Three of these hold a resolver's stator in the rear of a servo motor. The stator must turn freely while its zero is set, and then be locked by tightening screws from the rear.

Heights are from the face of the housing's hub:
- the resolver's flange is 53 mm across and its rear face stands 1.5 mm above the hub face;
- behind the flange the body is 48 mm across;
- M3 threads in the hub lie on a 62 mm circle, with lock washers 5.6 mm across.

The clamping must act on the flange, whatever the scatter in sizes, and the parts shouldn't disturb the resolver's field. The room is dry. Need: 6,000 a year.

Since the flange stands 1.5 mm proud, the cleat is a small stepped washer: a head that presses on the flange and a foot that fills most of the step down to the hub.

The foot is 1.35 mm high. The 0.15 mm that it lacks makes sure that the head meets the flange before the foot meets the hub. At 7.6 mm across, the foot clears the flange's edge by 0.7 mm, so the resolver can turn.

The head is 12 mm across and 2.5 mm thick. It laps the flange by 1.5 mm and stays 1 mm off the body. A 3.4 mm hole clears the M3 screw.

Being round, the cleat works at any angle and is turned complete from bar. Stainless 303 cuts well, is barely magnetic and needs no plating.

CAD program (CadQuery, mm):

```python
"""Resolver cleat, drawn head down: z = 0 is the head's rear face, under the lock washer, and Z runs toward the hub."""

import cadquery as cq

CLEARANCE = {3: 3.4, 4: 4.5, 5: 5.5, 6: 6.6, 8: 9}
RESOLVER_FLANGE = 6
RESOLVER_SEAT = 4.5
CLEAT_D = 12
CLEAT_HEAD = 2.5
CLEAT_FOOT_D = 7.6

CLEAT_FOOT = RESOLVER_FLANGE - RESOLVER_SEAT - 0.15  # short by more than the sizes scatter, so that the head presses on the resolver's flange
CLEAT_HEIGHT = CLEAT_HEAD + CLEAT_FOOT

cleat = (
    cq.Workplane("XY")
    .circle(CLEAT_D / 2)
    .circle(CLEARANCE[3] / 2)
    .extrude(CLEAT_HEAD)
    .union(
        cq.Workplane("XY")
        .circle(CLEAT_FOOT_D / 2)
        .circle(CLEARANCE[3] / 2)
        .extrude(CLEAT_HEIGHT)
    )
)

result = cleat
```
